- Braces the corner between a mower's side web and its rear cross tube, and carries the track's roll moment up to that tube.
- Datum: the web's inner face, the cross tube's front face, and the level where the web's flat begins.
- Cross tube: 30 mm high, underside 115 mm above the datum level, corner radius 4 mm, wall 2 mm.
- On the web's outer side a box tube brings in the moment at the datum level. Its end cap occupies the last 4 mm ahead of the cross tube's front face.
- Free room: the moving deck passes 63 mm from the web; a gearmotor ends 79 mm ahead of the cross tube.
- Load: 120 N m of roll, plus racking when the mower turns on the spot.
- Mud and washing water must not collect.
- 1,200 a year.

A flat plate in this corner would brace only one plane, and the load comes in two: roll and racking. A channel with its open side against the web closes to a box once it is welded. I laser-cut it from 4 mm S235 and fold it twice; the deep, narrow channel needs a gooseneck punch.

It stands 52 mm from the web and runs 64 mm along it. That leaves 11 mm to the deck and 15 mm to the gearmotor. Its rear leg lies flat on the cross tube and in line with the cap outside, so the moment passes straight through the web.

The height is 141 mm, from the start of the web's flat to the point where the tube's upper corner begins to round. With the web, the box has a modulus of about 15,000 mm³, and 120 N m gives only 8 MPa. The critical place is the weld on the thinner tube. Both ends stay open, so water drains.

The model, in CadQuery:

```python
"""Knee. A channel that closes with the inside of the web to a box, and laps the rear tube's front. It keeps the frame square in a turn.

x = 0 is the web's inner face and z = 0 the level where its flat begins; y = 0 is the knee's middle, 32 mm ahead of the cross tube's front face."""

import cadquery as cq

PLATE = 4
CARCASS = 14
TREAD = 14
WHEEL_D = 150
AXLE_Z = WHEEL_D / 2 + CARCASS + TREAD
BEAM_UP = 40
SIDE_TUBE_Z = AXLE_Z + BEAM_UP + PLATE
KNEE_W, KNEE_L = 52, 64  # from the web, and along it; the knee braces the side tube's end against the rear tube
REAR_TUBE, REAR_TUBE_AT = (60, 30), (435, 281)
TUBE_R = 4

height = REAR_TUBE_AT[1] + REAR_TUBE[1] / 2 - TUBE_R - SIDE_TUBE_Z - PLATE

inside = (
    cq.Workplane("XY")
    .box(KNEE_W - PLATE, KNEE_L - 2 * PLATE, height, centered=(False, True, False))
    .edges("|Z and >X")
    .fillet(PLATE)
)
knee = (
    cq.Workplane("XY")
    .box(KNEE_W, KNEE_L, height, centered=(False, True, False))
    .edges("|Z and >X")
    .fillet(2 * PLATE)
    .cut(inside)
)

result = knee
```
